This part joins a corrugated hose to a pool cleaner, and the owner pulls the joint apart by hand at the end of the season.

Zero is the end of the cleaner's pipe, positive toward the hose. The pipe is a male taper: 31.2 mm at zero, 32 mm at −35 mm, bore 29 mm. A ring 0.35 mm proud runs round it at −10 mm. The hose begins at +2 mm with a plain LDPE end 9 mm long, 31.8 to 32 mm outside with a 1.1 mm wall. That joint is permanent and airtight. The cleaner is lifted out by this hose with 50 N, and it can be pulled sideways with 25 N. Suction reaches 0.5 bar. Sun, chlorine and cold water are normal. Supply 50,000 a year.

Two joints meet here: one that comes apart and one that must not. LDPE serves both, as it is soft enough to grip a taper and fuses to the hose. It must be a UV-stabilised grade, as plain LDPE turns brittle in the sun and the stretched cuff would then crack.

The bore follows the pipe's taper over 30 mm behind a 3 mm lead-in, 0.2 mm smaller in diameter, so it grips by stretching. A matching groove snaps over the ring. I estimate that it goes on wet with 60 N and holds 120 N, over twice the lifting load; this is still to be tested.

On the other side is a socket 9 mm deep, into which the hose is fused on a hot tool. A thin step between the two stops the hose. Its bore is 29.8 mm, wider than the pipe's 29, so it does not throttle the flow.

The socket is 0.4 mm smaller in diameter than the hose's end: 31.4 mm at its bottom and 31.6 mm at its mouth, behind a short lead-in. At the hose's own 31.8 to 32 mm, nothing would press the melt together and the joint could leak air.

The cuff is 44 mm long and about 36 mm across. A thicker lip of 38.4 mm surrounds its mouth. The part is soft enough to strip off the core that forms taper and groove, so two mould plates suffice.

The model, in FreeCAD:

```python
"""Hose cuff. Its moulded bore is the female 32 mm pool-hose taper; the hose's plain end is fused into its socket.

It is built from its mouth: z = 0 lies 33 mm before the pipe's end, and z runs toward the hose. Names in _S are stations along the cleaner, whose pipe ends at 475.
"""

import FreeCAD as App
import Part
from FreeCAD import Vector

PIPE_R = 16
PIPE_END_S = 475
TAPER_L = 35
TAPER = 0.4
TAPER_RING, TAPER_RING_L = 0.35, 10  # a ring that keeps the wet cuff on, and how far it lies from the end
HOSE_WALL = 1.1
CUFF_S, CUFF_R, CUFF_LIP_R, CUFF_GRIP, SOCKET_L = PIPE_END_S - TAPER_L + 2, 18.1, 19.2, 0.1, 9  # wet, the cuff goes on with some 60 N and holds 120
HOSE_S = PIPE_END_S + 2
SOCKET_GRIP = 0.2  # the socket's radius is smaller than the hose's by this, which presses the melt together


def half_section(points, base=0):
    """A section to revolve about z, from (radius, station) corners; station base comes to z = 0."""
    corners = [Vector(r, 0, s - base) for r, s in points]
    return Part.Face(Part.makePolygon(corners + corners[:1]))


def hose_taper(end, grow=0, run=TAPER_L):
    """Corners (radius, station) of the 32 mm pool-hose taper with its ring, from run before its end."""
    radius = lambda back: PIPE_R - TAPER + TAPER * back / TAPER_L + grow
    ring = [(TAPER_RING_L + 1.1, 0), (TAPER_RING_L + 0.5, TAPER_RING), (TAPER_RING_L - 0.5, TAPER_RING), (TAPER_RING_L - 3.5, 0)]
    return [(radius(back) + proud, end - back) for back, proud in ((run, 0), *ring, (0.6, 0))]


top, bore = HOSE_S + SOCKET_L, hose_taper(PIPE_END_S, -CUFF_GRIP, PIPE_END_S - CUFF_S - 3)
section = half_section([(bore[0][0] + 0.8, CUFF_S), (CUFF_LIP_R, CUFF_S), (CUFF_LIP_R - 0.1, CUFF_S + 2), (CUFF_R, CUFF_S + 4), (CUFF_R - 0.4, top - 0.5), (CUFF_R - 0.9, top),
                        (PIPE_R + 0.4, top), (PIPE_R - SOCKET_GRIP, top - 0.8), (PIPE_R - 0.1 - SOCKET_GRIP, HOSE_S), (PIPE_R - HOSE_WALL, HOSE_S), (PIPE_R - HOSE_WALL, PIPE_END_S + 0.5),
                        (bore[-1][0], PIPE_END_S + 0.5), *reversed(bore)], CUFF_S)
cuff = section.revolve(Vector(0, 0, 0), Vector(0, 0, 1), 360)

result = cuff
Part.show(result)
```
